- Closes the end of a hollow steel arm and carries the removable fork of a roller that presses on a tank shell.
- The arm's end is 110 mm deep and 150 mm wide over two 15 mm side plates.
- The fork stands on an 8 mm base with four 9 mm holes at ±42 mm in depth and ±72 mm in width from the arm's axis, for M8 × 18 screws.
- The roller's axis is 73 mm above this part and 75 mm off the arm's axis, toward the shell.
- The shell pushes the roller away with up to 11 kN: about 10 kN across the arm and 4 kN along it, off its end.
- The fork comes off from outside when a tyre is worn.
- 40 a year.

The roller's push tries to tip the fork off the arm. About the far edge of the base that is 10 × 73 + 4 × 130 = 1,250 N m. The two screws nearest the shell, 97 mm from that edge, share 13 kN, or about 6.5 kN each, well within an M8.

The screws go into tapped holes, because nobody can reach a nut inside a closed arm. The plate is 12 mm thick: an 18 mm screw through the 8 mm base has 10 mm of thread, and stops 2 mm short of the side plate that lies under each hole.

In depth the cap matches the arm at 110 mm. In width it is 170 mm, 10 mm over the arm on each side. That leaves 13 mm from the outer screws to the edge and a ledge for the weld beneath. The corners have 4 mm radii.

S355 plate is laser-cut and welded on, and only then drilled, 16 mm deep and so 4 mm into the side plates, and tapped. Each thread reaches 1 mm past the side plate's outer face, and the weld there would run into a thread cut earlier. The cap is painted with the arm, its threads masked.

The model, in CadQuery:

```python
"""Arm cap."""

import cadquery as cq


def grid(xs, ys):
    return [(x, y) for x in xs for y in ys]


def corners(x, y):
    return grid((-x, x), (-y, y))


WEB = 12
JAW_D = 110
CAP_W = 170
FORK_BOLTS = corners(42, 72)

thickness = WEB
hole = 8

result = (
    cq.Workplane("XY")
    .rect(JAW_D, CAP_W)
    .extrude(thickness)
    .edges("|Z")
    .fillet(4)
    .faces(">Z")
    .workplane(origin=(0, 0, thickness))
    .pushPoints(FORK_BOLTS)
    .hole(hole)
)
```
